- Job: the wall between two stages of an air cylinder. A rod slides through it; the front stage is fed here, and the rear stage's front chamber breathes to the room here, in dusty air.
- Datum: centre of the rear face, z forward and drawn upward. Barrels meet it at z = 0 and z = 14: 58 mm square, 40 mm bores with 0.6 mm lead-ins, 41 × 1.5 O-rings.
- Rod: 11.97 mm, 40 mm stroke. Bought bush 12 × 16 × 8; bought U-ring 12 × 18 × 4.
- Bumper on each side: 30 outside, bore 19 widening at 14° a side, 2.5 thick; takes blows of 3.9 kN.
- A piston lands on each bumper and may squeeze it by 1 mm: its face is 36.4 mm across and 1.2 mm high, the guide ring behind it 39.8 mm.
- Four M6 tie rods on a 42 mm square.
- G1/8 port, 14 mm collar; filter plug 5 × 3 on the next face. Passages 2.5 mm or wider.
- Barrel switch slots, 6.6 wide, 5.5 deep: 1.3 mm right of each face's middle, also 8.2 mm left except on the port face.
- 10 bar on the front side; 1,500 a year.

Two air paths and a rod passage share 14 mm of thickness, so I place them apart. The port lies 9.6 mm left of its face's middle, and its 3 mm drilling opens forward. The vent enters from the next face at z = 4 and turns back to the rear side through another 3 mm hole. The two never meet. Both open between bumper and spigot.

The piece is milled from 6061-T6 bar and anodised black. Each side has a 39.93 mm spigot, an O-ring groove 1.15 mm deep for 23% squeeze, and an undercut boss that holds the bumper.

The bush seat starts at the rear boss and the bush sits 0.3 mm under it, so a piston that ever reached the boss would not strike the bronze. The U-ring's groove, 18 mm across and 4.5 mm wide, follows at z = 8. The tie rods pass through 6.6 mm holes. Switch notches 7 mm wide and 6.1 mm deep continue the barrels' slots.

The part in CadQuery (millimetres):

```python
"""Middle head."""

from math import radians, tan
import cadquery as cq

BORE = 40
SIDE, CORNER_R = 58, 7
HEAD_T = 14
EDGE = 0.3
SPIGOT_PLAY = 0.07
GROOVES_AT = (1.3, -8.2)
GROOVED_FACES = {0: 1, 90: 2, 180: 2, 270: 2}  # turn from the port face: grooves
NOTCH_W, NOTCH_EDGE_R = 7, 0.5  # heads: open, so that a switch slides in from the end
NOTCH_ROOT_R, NOTCH_DEPTH = 1.6, 6.1  # the cutter's round corners are sunk clear of the T-slot's
PORT_X = -9.6
PORT_D = 9.728
PORT_CORE = 8.8
PORT_MOUTH = 10.2
SPOT_D, SPOT_DEPTH = 14.1, 0.8  # spot face for a fitting's 14 mm collar; it just runs out of both faces
PORT_THREAD, PORT_DEPTH = 10, 18.5
FEED_D, FEED_Y = 3, -13.7  # drilling from a port to its chamber
VENT_Y, VENT_Z, FILTER_D = 12, 4, 5
FILTER_L, VENT_CORE, VENT_CORE_DEPTH, VENT_DEPTH, VENT_X, VENT_RISE = 3, 4.8, 4, 19.5, 11.5, 3.5
SPIGOT_BORE, SPIGOT_H, SPIGOT_EDGE = 37, 2.6, 0.2
GLAND_D = 44.2
GLAND_W = 2
GLAND_DEPTH = 1.15
BOSS_D, BOSS_H, BOSS_UNDERCUT = 20, 1.5, 14  # the undercut, in degrees, keeps the bumper on
BUSH_D, BUSH_L, BUSH_SUNK, ROD_HOLE = 16, 8, 0.3, 13.5  # sintered bush to ISO 2795
SEAL_D = 18
SEAL_GROOVE_W = 4.5
SEAL_Z = 8
PATTERN = 42
TIE_HOLE = 6.6
SPIGOT_D = BORE - SPIGOT_PLAY
BOSS_SLOPE = tan(radians(BOSS_UNDERCUT))
BOSS_ROOT_D = BOSS_D - 2 * BOSS_H * BOSS_SLOPE
BUSH_Z = BUSH_SUNK - BOSS_H
GROOVES = [(turn, at) for turn, count in GROOVED_FACES.items() for at in GROOVES_AT[:count]]


def drill_point(d):
    """Height of the cone that a 140 degree drill leaves."""
    return d / 2 * tan(radians(20))


def turned(*profile):
    """A half section of (radius, z) points, revolved about z."""
    return cq.Workplane("XZ").polyline(profile).close().revolve(360, (0, 0, 0), (0, 1, 0))


def drilling(d, depth):
    """A blind drilled hole, from z = 0 down."""
    return turned((0, 0), (d / 2, 0), (d / 2, -depth), (0, -depth - drill_point(d)))


def tapping(d, thread, core, depth, mouth):
    """A blind tapped hole with its countersink, from z = 0 down."""
    return turned((0, 0), (mouth / 2, 0), (d / 2, (d - mouth) / 2), (d / 2, -thread), (core / 2, -thread),
                  (core / 2, -depth), (0, -depth - drill_point(core)))


def head_block():
    """The square block with its switch notches."""
    block = cq.Workplane("XY").rect(SIDE, SIDE).extrude(HEAD_T)
    notch = cq.Workplane("XY").rect(NOTCH_W, 2 * NOTCH_DEPTH).extrude(HEAD_T).edges("|Z").fillet(NOTCH_ROOT_R)
    for turn, at in GROOVES:
        block = block.cut(notch.translate((at, -SIDE / 2, 0)).rotate((0, 0, 0), (0, 0, 1), turn))

    def reach(edge):
        """Distances of an upright edge from the middle planes, the smaller first."""
        return sorted((abs(edge.Center().x), abs(edge.Center().y)))

    block = block.edges("|Z").filter(
        lambda e: reach(e)[1] > SIDE / 2 - 0.01 and reach(e)[0] < SIDE / 2 - 0.01).fillet(NOTCH_EDGE_R)
    return block.edges("|Z").filter(lambda e: reach(e)[0] > SIDE / 2 - 0.01).fillet(CORNER_R)


def head_body():
    """The block with its port, and a spigot, O-ring groove and boss on both sides."""
    top = cq.Workplane("XY", origin=(0, 0, HEAD_T))
    middle = (0, 0, HEAD_T / 2)

    # spigot
    spigot = (
        top.circle(SPIGOT_D / 2).circle(SPIGOT_BORE / 2).extrude(SPIGOT_H)
        .faces(">Z").edges(cq.selectors.RadiusNthSelector(-1)).chamfer(SPIGOT_EDGE)
    )
    # O-ring groove
    gland = top.circle(GLAND_D / 2).circle(GLAND_D / 2 - GLAND_W).extrude(-GLAND_DEPTH)
    # boss for the bumper
    boss = turned((0, 0), (BOSS_ROOT_D / 2, 0), (BOSS_D / 2, BOSS_H), (0, BOSS_H)).translate((0, 0, HEAD_T))

    body = head_block()
    for feature in (spigot, boss):
        body = body.union(feature).union(feature.mirror("XY", middle))
    body = body.cut(gland).cut(gland.mirror("XY", middle))

    spot = cq.Workplane("XZ", origin=(PORT_X, -SIDE / 2, HEAD_T / 2)).circle(SPOT_D / 2).extrude(-SPOT_DEPTH)
    port = (
        tapping(PORT_D, PORT_THREAD - SPOT_DEPTH, PORT_CORE, PORT_DEPTH - SPOT_DEPTH, PORT_MOUTH)
        .rotate((0, 0, 0), (1, 0, 0), 90)
        .translate((PORT_X, -SIDE / 2 + SPOT_DEPTH, HEAD_T / 2))
    )
    feed = cq.Workplane("XY", origin=(PORT_X, FEED_Y, HEAD_T / 2)).circle(FEED_D / 2).extrude(HEAD_T)
    return body.cut(spot).cut(port).cut(feed)


def rod_passage():
    """Bush seat, rod hole and seal groove, as one body to cut away."""
    seat, hole, groove, low, top = BUSH_D / 2, ROD_HOLE / 2, SEAL_D / 2, -BOSS_H, HEAD_T + BOSS_H
    return turned((0, low), (seat + EDGE, low), (seat, low + EDGE), (seat, BUSH_Z + BUSH_L), (hole, BUSH_Z + BUSH_L), (hole, SEAL_Z),
                  (groove, SEAL_Z), (groove, SEAL_Z + SEAL_GROOVE_W), (hole, SEAL_Z + SEAL_GROOVE_W),
                  (hole, top - EDGE), (hole + EDGE, top), (0, top))


tie_holes = (
    cq.Workplane("XY").rect(PATTERN, PATTERN, forConstruction=True).vertices()
    .circle(TIE_HOLE / 2).extrude(HEAD_T)
)
head = head_body().cut(rod_passage()).cut(tie_holes)

# vent of the rear stage
vent_at = (SIDE / 2, VENT_Y, VENT_Z)
head = head.cut(cq.Workplane("YZ", origin=vent_at).circle(FILTER_D / 2).extrude(-FILTER_L))
for d, depth in ((VENT_CORE, VENT_CORE_DEPTH), (FEED_D, VENT_DEPTH)):
    head = head.cut(drilling(d, depth).rotate((0, 0, 0), (0, 1, 0), 90).translate(vent_at))
head = head.cut(drilling(FEED_D, VENT_RISE).rotate((0, 0, 0), (1, 0, 0), 180).translate((VENT_X, VENT_Y, 0)))

result = head
```
